Research instruments travel in a box of 368 x 483 mm footprint that weighs up to 45 kg, and this piece is the floor it is fastened to inside an unmanned aircraft. It rests on four rubber isolators, 25 mm across with M6 threads, at ±160 mm across and ±200 mm along from the middle of the bay; landings reach 4.4 g, so the box then presses with 1,940 N. Each institute brings its own M5 fixing points, cooling air should reach the box from below, the floor may be at most 400 x 500 mm, and we need 12 a year.

A flat plate is enough, because the load is spread and the feet stand near the corners. I cut it by laser from 4 mm 6061-T6 to the box's own footprint, with 15 mm corners.

Twelve 60 mm holes let air through and save 0.37 kg. They also set the thickness. The instruments' weight may sit near the middle of the box, so I spread the landing load over only the 400 mm between the feet. It then bends the plate with about 91 N m at the inner row of holes, where 188 mm of width is left. That gives about 180 MPa. A 3 mm plate would see about 320, above the alloy's yield.

Twelve 5.5 mm holes, in three rows 200 mm apart, offer fixing points for different instruments. They are 100 mm apart across, except that the four at the corners stand at ±130 mm instead of ±150. At ±150 they would lie only 10 mm from the middles of the isolators, which reach 12.5 mm and would cover them from below. No M5 screw or nut could then go in, and only eight of the twelve fixing points could be used. At ±130 about 13 mm is left between an M5 head and the isolator.

The four feet have 6.6 mm holes for M6. Their screws enter the isolators from above, under the box, where even low button heads would stand 3.3 mm proud and keep a flat box off the plate. After the laser has cut them, these holes are therefore countersunk from above to 13.5 mm across, for countersunk M6 x 10 screws, whose 3.3 mm heads fit within the 4 mm plate.

The model, in build123d:

```python
"""Payload tray."""

from build123d import *

CLEAR = {3: 3.4, 4: 4.5, 5: 5.5, 6: 6.6, 8: 9, 10: 11}
BAY = (368, 483, 381)
BAY_FEET = (160, 200)
BAY_TRAY_T = 4
CORNER_X = 130  # the corner fixing holes, clear of the isolators
FOOT_SINK = 13.5  # for countersunk M6 screws, flush under the box
CUT = Mode.SUBTRACT

with BuildPart() as tray:
    with BuildSketch():
        RectangleRounded(*BAY[:2], 15)
        with GridLocations(100, 100, 3, 4):
            Circle(30, mode=CUT)
        with GridLocations(100, 0, 4, 1):
            Circle(CLEAR[5] / 2, mode=CUT)
        for x in (50, CORNER_X):
            with GridLocations(2 * x, 400, 2, 2):
                Circle(CLEAR[5] / 2, mode=CUT)
    extrude(amount=BAY_TRAY_T)
    with Locations((0, 0, BAY_TRAY_T)):
        with GridLocations(2 * BAY_FEET[0], 2 * BAY_FEET[1], 2, 2):
            CounterSinkHole(CLEAR[6] / 2, FOOT_SINK / 2, counter_sink_angle=90)

result = tray.part
```
